A toothed belt in a telescopic robot arm is open, and this part grips one end and draws it toward a fixed clamp to tension it. It travels in a 26 mm slot between a plate that slides past and the edge of a carrier; measured from that plate, the belt (15 mm wide, 5 mm pitch, 1.7 mm thick without teeth) lies from 10 to 25 mm, and the clamp's M8 thread at 16.5 mm, 9 mm behind the belt's back. A toothed jaw, 45 mm long, closes on the belt with three M4 screws 5.5 mm from the plate. The belt pulls with up to 400 N, there is 27 mm of room behind it, and 300 are needed a year.

The part needs a seat for the belt, threads for the jaw and a way for the tensioning screw. A 6061 block of 24.5 × 21.6 × 45 mm, milled in two set-ups, has all three and clears the sliding plate by 1 mm.

The belt's back lies in a rebate 16 mm wide and 1.6 mm deep. The jaw therefore seats metal on metal with the belt squeezed by 0.1 mm, whatever the screws' torque. Three blind M4 threads stand beside the belt, so no screw cuts its cords.

A 9 mm hole runs the whole length for the M8 screw, drilled in a jig. It has to lie behind the belt, about 10 mm off the line of pull. That puts 400 × 10 = 4 Nm on the screw, roughly 150 MPa in its core: acceptable, and the price of the narrow slot.

CAD program (build123d, mm):

```python
"""Belt puller. The sliding plate's face lies at x = -106, and the belt's back at y = 0 with y away from its teeth; z runs along the belt from the middle of the part."""

import copy
import math
from types import SimpleNamespace as Sizes
from build123d import *

X, Y, Z = Vector(1, 0, 0), Vector(0, 1, 0), Vector(0, 0, 1)
CUT = Mode.SUBTRACT
UPWARD = (Align.CENTER, Align.CENTER, Align.MIN)
LEAD_IN = 0.5
PITCH = {3: 0.5, 4: 0.7, 5: 0.8, 6: 1, 8: 1.25, 10: 1.5, 16: 2}
CLEARANCE = {3: 3.4, 4: 4.5, 5: 5.5, 6: 6.6, 8: 9, 10: 11, 16: 18}
COUNTERBORE = {3: 6, 4: 7.5, 5: 9.5, 6: 11, 8: 14.5, 10: 17.5}
CLINCH_NUT = {4: (5.4, 7.9), 5: (6.4, 8.7)}  # self-clinching nuts: hole, body
GUIDES = {
    15: Sizes(rail_w=15, rail_h=15, screw=4, screw_l=20, hole=4.5, sink=5.3, w=34, h=28, l=61, holes=(26, 26), depth=5, kg_m=1.45, grams=180),
    20: Sizes(rail_w=20, rail_h=17.5, screw=5, screw_l=16, hole=6, sink=8.5, w=44, h=30, l=77, holes=(36, 32), depth=6, kg_m=2.21, grams=300),
    25: Sizes(rail_w=23, rail_h=22, screw=6, screw_l=25, hole=7, sink=9, w=48, h=40, l=84, holes=(35, 35), depth=8, kg_m=3.21, grams=510),
}
BEARINGS = {  # split: outside of the inner ring; seat: N7; groove: for the DIN 6799 clip of its pin
    6900: Sizes(number=6900, bore=10, outside=22, width=6, split=13.8, seat=21.98, groove=8),
    6901: Sizes(number=6901, bore=12, outside=24, width=6, split=15.8, seat=23.98),
    6902: Sizes(number=6902, bore=15, outside=28, width=7, split=19.2, seat=27.98, groove=12),
}
SMALL = Sizes(name="60", frame=60, motor_pilot=50, motor_shaft=14, motor_circle=70, case=70, reducer_l=75, radial=1350, pilot=52, circle=62, screw=5, screw_l=16, shaft=16, shaft_l=36, key=5, hub=28,
              plate=12, face=12, pitch=5, teeth=24, pulley_r=18.6, width=20, back=1.7, tooth=1.9, tooth_w=3, tension=500, idler=50, offset=30, bearing=BEARINGS[6900], press=0.03)
BELT_PINCH = 0.1  # a clamp seats metal on metal with the belt's back squeezed this much
CROSS_X1 = -148
SADDLE_X0 = CROSS_X1 + GUIDES[20].h
SADDLE_X1 = SADDLE_X0 + 12
LOOP_X0 = -96
LOOP_T = SMALL.back
LOOP_TEETH = 9
LOOP_JAW_T = 8
LOOP_CLAMP_L = LOOP_TEETH * SMALL.pitch
PULLER = Sizes(gap=8, h=20, x=-89.5, y=9, thread=15)  # tensions the telescope belt
CARRIER_X0 = -80


def outline(*points):
    """A face through the points (u, v); a third value rounds that corner."""
    corners = []
    for before, here, after in zip(points[-1:] + points[:-1], points, points[1:] + points[:1]):
        spot = Vector(*here[:2])
        if len(here) < 3 or not here[2]:
            corners.append((spot,))
            continue
        back, on = ((Vector(*p[:2]) - spot).normalized() for p in (before, after))
        half = math.radians(back.get_angle(on)) / 2
        leg, rise = here[2] / math.tan(half), here[2] / math.sin(half) - here[2]
        corners.append((spot + back * leg, spot + (back + on).normalized() * rise, spot + on * leg))
    edges = []
    for corner, following in zip(corners, corners[1:] + corners[:1]):
        if len(corner) == 3:
            edges.append(Edge.make_three_point_arc(*corner))
        if (following[0] - corner[-1]).length > 1e-6:
            edges.append(Edge.make_line(corner[-1], following[0]))
    return Face(Wire(edges))


def oblong(u0, u1, v0, v1, radius=0):
    return outline((u0, v0, radius), (u1, v0, radius), (u1, v1, radius), (u0, v1, radius))


def extrude_between(plane, way, faces, a, b, mode):
    faces = faces if isinstance(faces, list) else [faces]
    extrude([Pos(way * min(a, b)) * (plane * face) for face in faces], amount=abs(b - a), dir=way, mode=mode)


def along_z(faces, z0, z1, mode=Mode.ADD):
    """Extrudes a sketch in (x, y)."""
    extrude_between(Plane.XY, Z, faces, z0, z1, mode)


def block(x0, x1, y0, y1, z0, z1, mode=Mode.ADD):
    along_z(oblong(x0, x1, y0, y1), z0, z1, mode)


def frame(origin, z_dir=Z, x_dir=None):
    return Plane(origin, x_dir=x_dir, z_dir=z_dir).location


def bores(places, d, top, bottom, lead_in=False):
    """Holes along each place's z axis, between two levels on it."""
    with Locations(*[place * Pos(0, 0, bottom) for place in places]):
        Cylinder(d / 2, top - bottom, align=UPWARD, mode=CUT)
    if lead_in:
        with Locations(*[place * Pos(0, 0, top - LEAD_IN) for place in places]):
            Cone(d / 2, d / 2 + LEAD_IN, LEAD_IN, align=UPWARD, mode=CUT)


def blind_threads(places, d, top, depth, pitch=None, beyond=3):
    """Tapped to depth, and drilled that many pitches further."""
    pitch = pitch or PITCH[d]
    bores(places, d, top, top - depth)
    bores(places, round(d - pitch + 0.01, 1), top - depth, top - depth - beyond * pitch)


class Screws:
    """A set of like screws. points: where the heads bear; out: the side of the heads; grip: what lies between head and thread."""

    def __init__(self, d, length, grip, out, points, button=False):
        self.d, self.length, self.grip = d, length, grip
        self.name = f"{'Button screw' if button else 'Screw'} M{d}x{length}"
        self.places = [frame(point, out) for point in points]

    def at(self, *locations):
        moved = copy.copy(self)
        moved.places = [location * place for location in locations for place in self.places]
        return moved

    def clear(self, sink=0):
        """Clearance holes, with a counterbore that deep."""
        bores(self.places, CLEARANCE[self.d], 0.01 * bool(sink), -self.grip)
        if sink:
            bores(self.places, COUNTERBORE[self.d], sink, 0)

    def tap(self, through=0):
        """Tapped holes: through a wall that thick, or blind."""
        if through:
            bores(self.places, self.d, -self.grip, -self.grip - through)
        else:
            blind_threads(self.places, self.d, -self.grip, math.ceil(self.length - self.grip + 1.5 * PITCH[self.d]))

    def clinch(self, t):
        """Holes for self-clinching nuts in a sheet t thick."""
        bores(self.places, CLINCH_NUT[self.d][0], -self.grip, -self.grip - t)

    def threads(self, depth):
        """The tapped holes of a bought unit."""
        return [thread(False, self.d, (p * Pos(0, 0, -self.grip)).position, (p * Pos(0, 0, -self.grip - depth)).position) for p in self.places]


def thread(male, d, start, end, pitch=None):
    return {"male": male, "d": d, "pitch": pitch or PITCH[d], "from": list(start), "to": list(end)}


LOOP_SEAT = LOOP_T - BELT_PINCH
JAW_SCREW_X = -100.5
jaw_screws = Screws(4, 20, LOOP_JAW_T, -Y, [(JAW_SCREW_X, -LOOP_SEAT - LOOP_JAW_T, z) for z in (-15, 0, 15)])


def puller_axis(end):
    """The tensioning screw's axis, on an end face of the puller."""
    return frame((PULLER.x, PULLER.y, end * LOOP_CLAMP_L / 2), end * Z, X)


def clamp_body(x0, x1, height):
    """The belt's back lies on y = 0, the floor of the rebate that takes it."""
    block(x0, x1, -LOOP_SEAT, height, -LOOP_CLAMP_L / 2, LOOP_CLAMP_L / 2)
    block(LOOP_X0 - 0.5, x1, -LOOP_SEAT, 0, -LOOP_CLAMP_L / 2, LOOP_CLAMP_L / 2, CUT)


with BuildPart() as puller:
    clamp_body(SADDLE_X1 + 1, CARRIER_X0 - 0.5, PULLER.h)
    jaw_screws.tap()
    bores([puller_axis(1)], CLEARANCE[8], 0, -LOOP_CLAMP_L)

result = puller.part
```
